- Top left main member of a lunar rover's welded frame.
- Datum: x back from the front axle, w out from the middle plane, z up from the ground.
- It runs from x −690 to 3,580. Posts end under it at z 882, centred on w 670. Cross beams meet it at w 640 and outriggers at w 700. Decks lie at z 942.
- M5 screws from above, x (w): 90, 400, 830, 980, 1,350, 1,750, 2,120 (651); 2,450, 2,840, 3,230 (664); 3,480 (670); −580, −220, 140, 490 (680); 1,100, 1,550, 2,000 (682).
- M5 screws at z 912: from outside at x ±480, from inside at x −560 and −80.
- Load: 25 kN along it at launch.
- Vacuum, −170 to +120 °C.
- Two a year.

The neighbours leave a 60 mm square between posts, beams and decks, so I fill it with 60 × 60 mm box tube in 6061-T6, which welds well and needs only a saw and a drill. One 4,270 mm length avoids a splice.

The wall is 5 mm. That gives an M5 thread one diameter of engagement, so all 22 screws go straight into the tube without inserts. Two rows of deck screws, at w 651 and 682, share the top face and stay 11 and 18 mm from its edges.

The section has 60² − 50² = 1,100 mm², or 1,075 mm² through one hole. At 25 kN that is 23 MPa, low enough for metal softened by welding. Both ends are cut square.

The part in OpenSCAD (millimetres):

```openscad
// Left upper rail.

$fn = 96;
eps = 1;

TYRE_D = 900;
AXLE_Z = TYRE_D / 2;
SKIN = 2;
PANEL = 3;
DECK = 4;

BOX = 60;
TUBE_WALL = 5;
FRAME_FRONT = -690;
FRAME_REAR = 3580;
FRAME_W = 700;
RAIL_W = FRAME_W - BOX / 2;
INNER_W = FRAME_W - BOX;
FRAME_TOP = 942;
DECK_Z = FRAME_TOP + DECK;
HIGH_Z = FRAME_TOP - BOX / 2;
ARCH_RISE = 60;
ARCH_Z = AXLE_Z + ARCH_RISE;
SHELL = 3;
// room for the scatter of a formed wall, under it and under its screws
SHELL_PLAY = 0.1;
SHELL_SEAT = SHELL + 0.12;
FRONT_FLARE_BASE = FRAME_W + SHELL_PLAY;
HATCH_W = 662;

function left(x, w, z) = [x, -w, z];
function on_arch(x, r, z) = x + sign(r) * sqrt(r * r - pow(max(z - ARCH_Z, 0), 2));

FRONT_FLARE_SCREWS = [for (s = [-1, 1]) left(on_arch(0, s * 626, HIGH_Z), FRONT_FLARE_BASE + SHELL_SEAT, HIGH_Z)];
FRONT_WELL_SCREWS = [for (x = [-580, -220, 140, 490]) left(x, FRAME_W - 20, FRAME_TOP + PANEL)];
REAR_WELL_SCREWS = [for (x = [2450, 2840, 3230]) left(x, RAIL_W - 6, DECK_Z + PANEL)];
CAB_HATCH_SCREWS = [for (x = [90, 400, 830]) left(x, HATCH_W - 11, DECK_Z)];
BATTERY_HATCH_SCREWS = [for (x = [980, 1350, 1750, 2120]) left(x, HATCH_W - 11, DECK_Z)];
SIDE_DECK_SCREWS = [for (x = [1100, 1550, 2000]) left(x, FRAME_W - 18, DECK_Z)];
REAR_DECK_SCREWS = [left(3480, RAIL_W, DECK_Z)];
LINER_SCREWS = [for (x = [-560, -80]) left(x, INNER_W - SKIN, HIGH_Z)];

// Which way a screw's head faces: z turned out of the work.
UP = [0, 0, 0];
OUTWARD = [90, 0, 0];
INWARD = [-90, 0, 0];

// A hole under each seat.
module drill(seats, out, d = 5, depth = 16) {
    for (at = seats)
        translate(at)
            rotate(out)
                translate([0, 0, -depth])
                    cylinder(d = d, h = depth);
}

// A square tube along x, sawn square.
module tube(length, w, wall) {
    rotate([90, 0, 90])
        difference() {
            translate([-w / 2, -w / 2, 0])
                cube([w, w, length]);
            translate([wall - w / 2, wall - w / 2, -eps])
                cube([w - 2 * wall, w - 2 * wall, length + 2 * eps]);
        }
}

difference() {
    translate(left(FRAME_FRONT, RAIL_W, HIGH_Z))
        tube(FRAME_REAR - FRAME_FRONT, BOX, TUBE_WALL);

    drill(concat(FRONT_WELL_SCREWS, REAR_WELL_SCREWS, CAB_HATCH_SCREWS,
                 BATTERY_HATCH_SCREWS, SIDE_DECK_SCREWS, REAR_DECK_SCREWS), UP);
    drill(FRONT_FLARE_SCREWS, OUTWARD);
    drill(LINER_SCREWS, INWARD);
}
```
